- Brings a track motor's shaft out of a pool robot's dry box, 3 m under water.
- Datum: shaft axis, at the outer face of the box's port; distances run outward.
- Port: round, 42.3 mm inside, widening to 42.8 mm at the mouth; four 3.5 mm screws on a 44 mm square.
- Gearmotor: face at −14 mm, with a 22 mm pilot 2 mm high and four M3 holes on a 28 mm circle. It goes in from the dry side.
- Shaft: 7.97 mm. It needs a 688 bearing (16 mm outside, 5 mm wide) and two lip seals, 8 × 16 × 5 mm.
- The side frame has a 21 mm hole from 19 to 22 mm. The pinion's hub begins at 26 mm.
- The bearing takes up to 250 N sideways.
- Chlorinated water outside; two per machine, 200,000 a year.

Motor, bearing and seals must share one axis, so one piece holds them all. Glass-filled PBT keeps its size in water. The bearing needs a truer bore than a glass-filled moulding gives, so it is moulded with stock and bored to 16 mm over 15 mm of length, the sum of the three parts.

That bore lies in a snout 20.6 mm across, which ends at 22.5 mm, just through the side frame and short of the pinion. At its root, 250 N × 19 mm bends a section of about 750 mm³: 6 MPa.

A 42 mm spigot fills the port, and a 53 mm square flange takes the four screws. A groove in the flange, 1.5 mm deep, squeezes a 2 mm O-ring by a quarter.

The motor bolts to a 4.2 mm plate with a recess for its pilot. The recess is wider than the snout and leaves only 2 mm of plate at its root, the weakest place: 250 N × 20 mm, spread round a ring 21.2 mm across, pulls with up to 14 N on each millimetre, 3.4 mm from the circle of the motor's screws, and bends the 2 mm to about 70 MPa. The corner there is sharp, which can double that to 140 MPa. Glass-filled PBT breaks at about 130 MPa, so the plate may crack at this peak. Make the plate 5.2 mm thick before the mould is cut: that leaves 3 mm, and about 30 MPa, or 60 MPa in the corner. The space round the snout is cored out to keep the walls even. It is open to the water, so the motor's screws need sealing washers.

The part in build123d (millimetres):

```python
"""Seal housing. Drawn along z, outward from the robot's middle; the port's outer face, the brief's datum, is at z = 150."""

import math
from build123d import *

WALL = 2.5
DRAFT = 1.0
LEAST_DRAFT = 0.55
ROOT = 0.8  # half of it rounds the bottom of the O-ring's groove
BIG, SMALL = 3.5, 2.9
CLEAR = {BIG: 3.9, SMALL: 3.2}
FRAME_X = 172
PORT_D, PORT_X, PORT_SCREW, MOTOR_X = 42, 150, 22, 136
MOTOR_PCD = 28
MOTOR_PILOT = 22
MOTOR_PLATE = 4.2
SEAL_D = 16
SEAL_L = 5
SNOUT_D = 20.6
SNOUT_X = FRAME_X + 0.5
SEAL_SEAT = SNOUT_X - 0.5 - 3 * SEAL_L  # a bearing, then two seals
CUT = Mode.SUBTRACT


def tan(angle):
    return math.tan(math.radians(angle))


def polar(r, angle, x=0, y=0):
    return x + r * math.cos(math.radians(angle)), y + r * math.sin(math.radians(angle))


def rect(w, h, r=0, x=0, y=0):
    return [(x - w / 2, y - h / 2, r), (x + w / 2, y - h / 2, r), (x + w / 2, y + h / 2, r), (x - w / 2, y + h / 2, r)]


def outline(corners, inset=0, z=0):
    """A closed line through corners (x, y, radius), counter-clockwise, moved inward by inset."""
    points, runs = [Vector(c[0], c[1], z) for c in corners], []
    for k, (p, c) in enumerate(zip(points, corners)):
        a, b = (p - points[k - 1]).normalized(), (points[(k + 1) % len(points)] - p).normalized()
        turn = math.atan2(a.cross(b).Z, a.dot(b))
        p += Vector(-a.Y - b.Y, a.X + b.X).normalized() * (inset / math.cos(turn / 2))
        if len(c) > 2 and c[2]:
            r = max(c[2] - inset * math.copysign(1, turn), 0.3)
            leg = r * abs(math.tan(turn / 2))
            runs.append((p - a * leg, p + (b - a).normalized() * r * (1 / math.cos(turn / 2) - 1), p + b * leg))
        else:
            runs.append((p,))
    edges = []
    for run, following in zip(runs, runs[1:] + runs[:1]):
        if len(run) == 3:
            edges.append(Edge.make_three_point_arc(*run))
        if (following[0] - run[-1]).length > 1e-6:
            edges.append(Edge.make_line(run[-1], following[0]))
    return Wire(edges)


def lofted(*wires):
    return Solid.make_loft(list(wires), ruled=True)


def stepped(corners, *levels, on=Plane.XY):
    """A solid through one outline at levels (z, inset)."""
    return on * lofted(*(outline(corners, inset, z) for z, inset in levels))


def prism(corners, z0, z1, draft=0, inset=0, on=Plane.XY):
    """An outline at z0, drawn to z1; it narrows on the way by the draft."""
    if draft:
        return stepped(corners, (z0, inset), (z1, inset + abs(z1 - z0) * tan(draft)), on=on)
    return on * Solid.extrude(Face(outline(corners, inset, z0)), (0, 0, z1 - z0))


def turned(*profile, at=(0, 0), on=Plane.XY):
    """A profile (r, z), revolved."""
    face = Face(Wire.make_polygon([(r, 0, z) for r, z in profile]))
    return on * Solid.revolve(face, 360, Axis.Z).moved(Pos(*at))


def rod(at, d, z0, z1, draft=0, on=Plane.XY):
    """A round of diameter d at z0, which narrows toward z1 by the draft."""
    return turned((0, z0), (d / 2, z0), (d / 2 - abs(z1 - z0) * tan(draft), z1), (0, z1), at=at, on=on)


def at_level(edges, z):
    """Those of the edges that lie flat at height z."""
    return edges.filter_by(lambda edge: all(abs((edge @ f).Z - z) < 0.01 for f in (0, 0.4, 1)))


def rounded(solid, z, r):
    """The solid with its edges at height z rounded."""
    return solid.fillet(r, at_level(solid.edges(), z))


PORT_SCREWS = [(u, v) for u in (-PORT_SCREW, PORT_SCREW) for v in (-PORT_SCREW, PORT_SCREW)]
MOTOR_SCREWS = [polar(MOTOR_PCD / 2, 90 * k) for k in range(4)]

r, back, seat, plate = PORT_D / 2, PORT_X + 3.5, SEAL_SEAT, MOTOR_X + MOTOR_PLATE
with BuildPart() as housing:
    add(prism(rect(2 * PORT_SCREW + 9, 2 * PORT_SCREW + 9, 5), PORT_X, back, DRAFT))
    add(turned((0, MOTOR_X), (r - 0.7, MOTOR_X), (r - 0.15, MOTOR_X + 0.8), (r, PORT_X), (0, PORT_X)))
    add(rounded(rod((0, 0), 2 * (r - 2.5), plate, back, -0.6), plate, WALL / 2), mode=CUT)
    add(rounded(turned((r, PORT_X), (r + 3.3, PORT_X), (r + 3.2, PORT_X + 1.5), (r + 0.2, PORT_X + 1.5)), PORT_X + 1.5, ROOT / 2), mode=CUT)
    add(rod((0, 0), SNOUT_D, SNOUT_X, MOTOR_X + 3, -LEAST_DRAFT))
    add(turned((0, MOTOR_X), (7.1, MOTOR_X), (6.9, seat), (SEAL_D / 2, seat), (SEAL_D / 2, SNOUT_X - 0.5), (SEAL_D / 2 + 0.5, SNOUT_X), (0, SNOUT_X)), mode=CUT)
    add(rod((0, 0), MOTOR_PILOT + 0.15, MOTOR_X, MOTOR_X + 2.2), mode=CUT)
    add([rod(at, 3.2, MOTOR_X, MOTOR_X + MOTOR_PLATE) for at in MOTOR_SCREWS] + [rod(at, CLEAR[BIG], PORT_X, back) for at in PORT_SCREWS], mode=CUT)

result = housing.part
```
